Two driven wheels pull 500 kg of carts over dry indoor floors. Each needs a tread that grips.

- The wheel's outside diameter is 160 mm, which its speed fixes.
- The steel rim is 110 mm in diameter and 50 mm wide. Two grooves, 3 mm wide and 2 mm deep, begin 8 and 18 mm from its inner face. From 29 to 46 mm from that face the rim is knurled, and all of it under the tread is left bare of zinc.
- The tread may not be wider than the rim.
- At a full start each wheel carries as little as 320 N and has to pull 172 N, a friction of 0.54.
- Bumps raise the load to 460 N, and torque peaks at 30 N m.
- The wheels often turn on the spot, which scrubs the tread sideways.
- Yearly need: 300.

A friction of 0.54 rules out hard plastic treads, and scrubbing on the spot wears soft rubber fast. Polyurethane rubber of 90 Shore A is the compromise. Its grip on a real floor is still to be tested.

I mould it straight onto the primed rim, so there is no separate tyre to slip or walk off. The rubber fills both grooves, and these two ribs hold it sideways while the bond carries the torque, helped by the knurl. At peak the bond sees 30 / 0.055 = 545 N over π × 110 × 48 mm, only 0.03 MPa.

The tread is solid, 25 mm thick and 48 mm wide. That leaves 1 mm of bare rim at each side for the mould to close on. The outer edges are rounded to 6 mm, so they don't tear when the wheel scrubs round. A flat tread of 36 mm remains.

The model, in FreeCAD:

```python
"""Tyre."""

import FreeCAD as App
import Part
from FreeCAD import Vector

WHEEL_D = 160
WHEEL_W = 50
HUB_D = 110
TYRE_W = WHEEL_W - 2
TYRE_R = 6
RIM_GROOVES = (8, 18)
RIM_GROOVE = (3, 2)


def rim_grooves():
    width, deep = RIM_GROOVE
    return [ring(HUB_D - 2 * deep, HUB_D, width).translated(Vector(0, 0, z)) for z in RIM_GROOVES]


def ring(bore, outside, high):
    piece = Part.makeCylinder(outside / 2, high)
    return piece.cut(Part.makeCylinder(bore / 2, high))


tyre = Part.makeCylinder(WHEEL_D / 2, TYRE_W, Vector(0, 0, (WHEEL_W - TYRE_W) / 2))
tyre = tyre.makeFillet(TYRE_R, [e for e in tyre.Edges if isinstance(e.Curve, Part.Circle)])
tyre = tyre.cut(Part.makeCylinder(HUB_D / 2, WHEEL_W))
tyre = tyre.multiFuse(rim_grooves()).removeSplitter()

result = tyre
Part.show(result)
```
